- When a kerb presses a robot's rubber track inward, this roller must meet it before the foremost suspension arm's eye (21 mm radius) does.
- It turns on the arm's steel boss: 33 mm diameter, 29 mm long from the arm's face (datum). A 3 mm weld runs round the boss at the datum; a 36 mm washer closes the other end.
- At rest the track's inner face passes 46 mm from the boss's axis.
- A fixed flange, 104 mm in diameter, has its centre 75 mm from the axis and starts 25.5 mm from the datum. Its screw heads, 13 mm wide, reach to 17.5 mm; the nearest is 32 mm from the axis.
- Load: about 1,050 N for moments, track at up to 1.5 m/s.
- Mud, water, −20 to 60 °C; no lubrication.
- 100 needed yearly.

PET slides on steel without grease and hardly swells in water, so the roller needs no bearing. It is turned from rod. Under 1,050 N the bore sees about 1.3 MPa on average. The track bears nearer the arm than the bore's middle, so the pressure peaks at that end, at about 4.3 MPa. PET yields near 80 MPa, so it isn't crushed. Heat sets the limit: with the track at 1.5 m/s the bore slides at about 0.8 m/s, and 1.3 MPa × 0.8 m/s is about 1 MPa·m/s, some ten times what dry PET stands continuously. So this is acceptable for the moment a kerb lasts but not for continuous running.

The rim is 64 mm in diameter: 11 mm proud of the arm's eye, and still 14 mm from the track at rest. At that size it would hit the flange and its screws, so it stops 16.5 mm from the arm, 1 mm short of the heads. From there a 42 mm neck carries on along the boss and passes the flange by 2 mm.

The bore is 33.3 mm, with 0.3 mm of play at each end. A 3.2 mm chamfer at the arm's side clears the weld.

The model, in FreeCAD:

```python
"""Kerb roller. Turns on the foremost arm's boss, and keeps the track off the arm's eye when a step presses it in. Its bore is chamfered for the boss's weld. z runs outward from the robot's middle: the arm's face, the datum, lies at 224 and the boss's free end at 195."""

import FreeCAD as App
import Part
from FreeCAD import Vector

END_PLAY = 0.3
ARM_X = 224
BOSS_X = 195
BOSS_D, KERB_ROLLER_D, KERB_ROLLER_X = 33, 64, 207.5  # the roller stands 11 proud of the foremost arm's eye


def outline(points):
    """A polygon in the XZ plane; a third number at a point chamfers that corner."""
    corners = [Vector(p[0], 0, p[1]) for p in points]
    vertices = []
    for i, p in enumerate(points):
        corner = corners[i]
        if len(p) > 2:
            for neighbour in (corners[i - 1], corners[(i + 1) % len(corners)]):
                vertices.append(corner + (neighbour - corner).normalize() * p[2])
        else:
            vertices.append(corner)
    return Part.Face(Part.makePolygon(vertices + [vertices[0]]))


def turn(*points):
    """Revolves a half section of (diameter, z, chamfer) about z."""
    return outline([(p[0] / 2, *p[1:]) for p in points]).revolve(Vector(0, 0, 0), Vector(0, 0, 1), 360)


bore, inner, outer = BOSS_D + 0.3, BOSS_X + END_PLAY, ARM_X - END_PLAY
roller = turn((bore, inner, 0.3), (42, inner, 0.5), (42, KERB_ROLLER_X), (KERB_ROLLER_D, KERB_ROLLER_X, 1.5), (KERB_ROLLER_D, outer, 1.5), (bore, outer, 3.2))

result = roller
Part.show(result)
```
